The slide of a roughness tester is pushed by a nut on a stainless M5 x 0.5 feed screw, and the nut should pass on the travel but not the screw's wobble. A 2 mm steel pin, fixed in the slide's tower, points squarely at the screw's axis and ends 3.5 mm from it; the tower's face is 5.4 mm from the axis, and the tower, 8 mm long and centred on the pin, must meet its end stops before the nut does. There is 4.6 mm free above the axis, 6 mm below it and 6.2 mm on the side away from the tower; thrust is 2 N in use and 38 N when the motor jams, the thread is greased for life, and the yearly need is 1,200.

To keep the wobble out of the slide, the nut is not screwed down but hangs loosely on the pin, which also stops it from turning. It is a milled block of C360 brass, which cuts cleanly and runs well on a stainless screw.

The pin's hole is 2.1 mm, so the nut can shift 0.05 mm each way on it. The price is 0.1 mm of lost motion at each reversal. Sideways, 0.2 mm stays free at the pin's end and between nut and tower.

The hole is 1.9 mm deep and leaves 0.8 mm of brass over the thread. The pin enters by 1.7 mm, so a jam presses on it with 38/(2 x 1.7) = 11 MPa, which is low for brass.

At 7 mm long, the nut has 14 turns of thread and stays 0.5 mm inside the tower at each end. It is 8 mm high, 0.6 mm clear above.

CAD program (CadQuery, mm):

```python
"""Feed nut."""

import cadquery as cq

SCREW_D = 5
NUT_L = 7
NUT_H = 8
NUT_Y = (-4, 5.2)
LINK_HOLE = 2.1
LINK_DEPTH = 1.9

nut = (
    cq.Workplane("XY")
    .box(NUT_L, NUT_Y[1] - NUT_Y[0], NUT_H)
    .translate((0, (NUT_Y[0] + NUT_Y[1]) / 2, 0))
    .faces(">X")
    .workplane(origin=(0, 0, 0))
    .hole(SCREW_D)
    .faces(">Y")
    .workplane(origin=(0, 0, 0))
    .hole(LINK_HOLE, LINK_DEPTH)
)

result = nut
```
